Design the end seat for a compression spring in a robot's wheel suspension. The same piece should serve at both ends.

The spring has 4 mm wire, 26 mm outside and 18 mm inside diameter. It stands 54 mm long between the seats and is squeezed to about 48, where it pushes with roughly 420 N. One seat moves on an arm, so the two tilt against each other by up to 2.6°. Each seat sits on a flat 6 mm steel plate with a 5.5 mm hole on the spring's axis, reached from the plate's far side, where an M5 x 12 button-head screw goes in.

The spring must not wander off sideways. It runs indoors, and we use 8,000 seats a year.

A flange to push on and a spigot to centre the coil make this a small turned part. I take aluminium 6061 bar, as 420 N spread under the coil is a light load.

The flange is 28 mm across, 1 mm past the coil all round, and 3 mm thick. The spigot is 16.5 mm in diameter, 0.75 mm clear of the coil on each side. Over its 8 mm length a tilt of 2.6° takes 0.4 mm, so the coil doesn't rub. Its last 2 mm taper, so the spring finds its way on.

The M5 thread runs through the middle. With a 6 mm plate the 12 mm screw has 6 mm of thread in the seat.

CAD program (CadQuery, mm):

```python
"""Spring seat."""

import cadquery as cq

SPRING_D = 26
SPRING_WIRE = 4
SEAT_T = 3


def turned(profile):
    """Revolves a section of (radius, z) points about the z axis."""
    return cq.Workplane("XZ").polyline(profile).close().revolve(360, (0, 0), (0, 1))


def make_spring_seat():
    r, spigot = SPRING_D / 2 + 1, SPRING_D / 2 - SPRING_WIRE - 0.75
    return turned([(2.5, 0), (r, 0), (r, SEAT_T), (spigot, SEAT_T), (spigot, 9), (spigot - 1.5, 11), (2.5, 11)])


result = make_spring_seat()
```
